We need the body of an underwater thruster for a small boat, 400 a year, the same for port and starboard.

Datum: centre of the motor's mounting face, z aft, y up.
- The motor is 30 mm across and 30 long, with four M3 threads on a 22 mm circle at 45° and a 9 mm spigot 2 mm high. Its screws are 8 mm long.
- The propeller is 48 mm across, from z 30 to 50.
- It mounts against a flat at y 29.7 with M4 screws at x ±17, z -15 and -41. The 5 mm cable leaves upward at z -17.
- A flat grille closes the outlet at z 63, on four 2.9 mm tapping screws at 30 mm radius and 45°.
- Nothing may reach below y -29.5. The transom is at z 70, and the tunnel's roof is flat for 44 mm, then curves down gently.
- Thrust is 24 N, torque up to 0.38 N m.
- No 12 mm gap ahead of the propeller. Weed, grit, fresh water.

One moulding replaces motor mount, nozzle, guard and bracket, and at 400 a year it earns its mould. Glass-filled nylon loses some stiffness in water, but the stresses here are small, and it takes tapping screws.

The nozzle has a 50 mm bore, 1 mm clear of the propeller, and is 57 mm outside, so it ends at y -28.5. A rounded nose 32 mm across shelters the motor. Its screws go in from the front, through a 4 mm seat, and get 4 mm of thread.

Seven ribs, 2.8 mm thick at the mouth, and the pylon in the place of an eighth carry the nozzle and turn weed away. A ring at 21 mm radius leaves gaps of about 6.5 mm between it and the nozzle's lip and 5 mm round the motor.

A hollow pylon 11 mm wide leads the cable up to the foot. Near the hub its two 2.5 mm walls are about 25 mm long, and 24 N bends them to less than 1 MPa.

Ribs, pylon and foot are drafted 0.6° along the shaft. The foot's face and holes lie across it, and one slide forms them.

CAD program (FreeCAD, mm):

```python
"""Thruster duct."""

import math
import FreeCAD as App
import Part
from FreeCAD import Vector

TUNNEL_Z = 60  # the tunnel's roof, above the boat's keel; the squeezed seal and the shaft's height come off it to give the foot's face
SEAL_SET = 0.8
THRUSTER_Z = 29.5
MOTOR_PCD = 22
DUCT_Z, DUCT_BORE, DUCT_D, HUB_D, NOSE_L, LUG_R = (23, 63), 50, 57, 32, 24, 30
DUCT_WALL, DUCT_DRAFT, MOTOR_SEAT = 2.5, 0.6, 4
FOOT_T, FOOT_W, FOOT_Z, FOOT_HOLES = 4.4, 44, (-48, -7), [(x, z) for x in (-17, 17) for z in (-15, -41)]
LEAD_Z, LEAD_WAY = -17, 6
GUARD_R = 21
GUARD_T = 2
FOOT_Y = TUNNEL_Z - SEAL_SET - THRUSTER_Z
AXIS = Vector(0, 0, 1)


def turned(profile):
    """A piece revolved about z from its half outline of (radius, z)."""
    points = [Vector(r, 0, z) for r, z in profile]
    return Part.Face(Part.makePolygon(points + points[:1])).revolve(Vector(), AXIS, 360)


def polar(piece, count, start=0):
    """Copies of a piece, evenly spaced about z."""
    return [piece.rotated(Vector(), AXIS, start + i * 360 / count) for i in range(count)]


def drafted(x, y, length, width, top, depth):
    """A rectangular block that goes down from its top and narrows by the draft."""
    inset = depth * math.tan(math.radians(DUCT_DRAFT))
    sections = []
    for d, z in ((0, top), (inset, top - depth)):
        x0, x1, y0, y1 = x + d, x + length - d, y + d, y + width - d
        sections.append(Part.makePolygon([Vector(x0, y0, z), Vector(x1, y0, z), Vector(x1, y1, z), Vector(x0, y1, z), Vector(x0, y0, z)]))
    return Part.makeLoft(sections, True, True)


def duct_nose(inset=0):
    tip, rim, centre = Vector(0, 0, inset - NOSE_L), Vector(HUB_D / 2 - inset, 0, 1), Vector(0, 0, 1)
    arc = Part.Ellipse(tip, rim, centre).toShape(0, math.pi / 2)
    outline = Part.Wire([arc, Part.makePolygon([rim, centre, tip])])
    return Part.Face(outline).revolve(Vector(), AXIS, 360)


def duct_front(reach=60):
    """All that lies ahead of the mould's parting: the motor's seat, the ribs' trailing edges and the nozzle's mouth."""
    return turned([(0, FOOT_Z[0] - 20), (reach, FOOT_Z[0] - 20), (reach, DUCT_Z[0]), (DUCT_BORE / 2, DUCT_Z[0]), (HUB_D / 2 - 0.5, 0), (0, 0)])


def duct_hollow():
    """What the core forms ahead of the parting: a cross in the nose, the seat of the motor's spigot, and the lead's way up the pylon."""
    cross = drafted(-HUB_D / 2, -LEAD_WAY / 2, HUB_D, LEAD_WAY, 0, NOSE_L)
    cross = cross.fuse(drafted(-LEAD_WAY / 2, -HUB_D / 2, LEAD_WAY, HUB_D, 0, NOSE_L)).removeSplitter()
    hollow = cross.common(duct_nose(DUCT_WALL))
    hollow = hollow.fuse(Part.makeCylinder(4.6, 2.5, Vector(0, 0, -2.5))).removeSplitter()
    way = drafted(-(LEAD_WAY + 1) / 2, 0, LEAD_WAY + 1, DUCT_BORE / 2 - 0.5, DUCT_Z[0], DUCT_Z[0] - LEAD_Z + 4)
    hollow = hollow.fuse(way).removeSplitter()
    screw = Part.makeCylinder(1.7, MOTOR_SEAT, Vector(MOTOR_PCD / 2, 0, -MOTOR_SEAT))
    return hollow.multiFuse(polar(screw, 4, 45))


def lug_cores():
    """The lugs are cored from the front, up to the pilot holes of their screws."""
    return polar(Part.makeCone(2.2, 1.7, DUCT_Z[1] - DUCT_Z[0] - 5, Vector(LUG_R, 0, DUCT_Z[0] - 6)), 4, 45)


def foot_pins():
    """The holes in the foot, which a slide forms."""
    return [Part.makeCylinder(d / 2, depth, Vector(x, FOOT_Y, z), Vector(0, -1, 0)) for x, z, d, depth in [*[(x, z, 4.5, FOOT_T) for x, z in FOOT_HOLES], (0, LEAD_Z, 6, 7.5)]]


(inlet, outlet), bore, outside, lean = DUCT_Z, DUCT_BORE / 2, DUCT_D / 2, math.tan(math.radians(DUCT_DRAFT))


def splayed(half, front, corner, y, height):
    """A block that widens from its front to the inlet, with its front corners rounded."""
    back = half + (inlet - front) * lean
    points = [Vector(px, y, pz) for px, pz in ((-back, inlet), (-half, front), (half, front), (back, inlet), (-back, inlet))]
    block = Part.Face(Part.makePolygon(points)).extrude(Vector(0, height, 0))
    corners = [e for e in block.Edges if abs(e.CenterOfMass.z - front) < 1e-3 and abs(abs(e.CenterOfMass.x) - half) < 1e-3]
    return block.makeFillet(corner, corners)


# the ribs carry the nozzle and keep weed out
rib = drafted(10, -(DUCT_WALL + 0.3) / 2, outside - 8, DUCT_WALL + 0.3, inlet, inlet + 12)
ribs = Part.makeCompound(polar(rib, 8))
duct = ribs.common(turned([(11, -10), (HUB_D / 2 + 1, -9), (outside - 0.6, inlet - 3), (outside - 0.2, inlet), (11, inlet)]))
duct = duct.fuse(duct_nose()).removeSplitter()
guard = turned([(GUARD_R + way * (GUARD_T / 2 + (z - 3) * lean), z) for way, z in ((-1, 3), (1, 3), (1, inlet), (-1, inlet))])  # the guard ring
duct = duct.fuse(guard).removeSplitter()

pylon = splayed(LEAD_WAY / 2 + DUCT_WALL, LEAD_Z - 4 - DUCT_WALL, 4, 0, FOOT_Y - 1)
duct = duct.fuse(pylon).removeSplitter()

# the foot's underside leans by the draft
slab = splayed(FOOT_W / 2, FOOT_Z[0], 5, FOOT_Y - FOOT_T - 1, FOOT_T + 1)
under, low, high = FOOT_Y - FOOT_T, FOOT_Z[0] - 1, inlet + 1
wedge = Part.Face(Part.makePolygon([
    Vector(-FOOT_W, under - 5, low),
    Vector(-FOOT_W, under + (inlet - low) * lean, low),
    Vector(-FOOT_W, under + (inlet - high) * lean, high),
    Vector(-FOOT_W, under - 5, high),
    Vector(-FOOT_W, under - 5, low),
])).extrude(Vector(2 * FOOT_W, 0, 0))
foot = slab.cut(wedge)
duct = duct.fuse(foot).removeSplitter()
duct = duct.common(duct_front()).removeSplitter()

# the nozzle, with a round lip
lip = Part.Arc(Vector(bore, 0, inlet), Vector((bore + outside) / 2, 0, inlet - 1.8), Vector(outside, 0, inlet)).toShape()
walls = Part.makePolygon([Vector(outside, 0, inlet), Vector(outside - 1.2, 0, outlet), Vector(bore + 0.5, 0, outlet), Vector(bore, 0, inlet)])
nozzle = Part.Face(Part.Wire([lip, walls])).revolve(Vector(), AXIS, 360)
duct = duct.fuse(nozzle).removeSplitter()

# lugs for the grille
lug = Part.makeCone(4.3, 3.8, outlet - inlet, Vector(LUG_R, 0, inlet))
duct = duct.multiFuse(polar(lug, 4, 45)).removeSplitter()
pilot = Part.makeCone(1.05, 1.2, 12, Vector(LUG_R, 0, outlet - 12))
duct = duct.cut(polar(pilot, 4, 45))

# the motor's screws go in from the front
access = Part.makeCone(3.3, 3, NOSE_L, Vector(MOTOR_PCD / 2, 0, -MOTOR_SEAT - NOSE_L))
duct = duct.cut(polar(access, 4, 45))
duct = duct.cut(duct_hollow())
duct = duct.cut(lug_cores())
duct = duct.cut(foot_pins())

result = duct.removeSplitter()
Part.show(result)
```
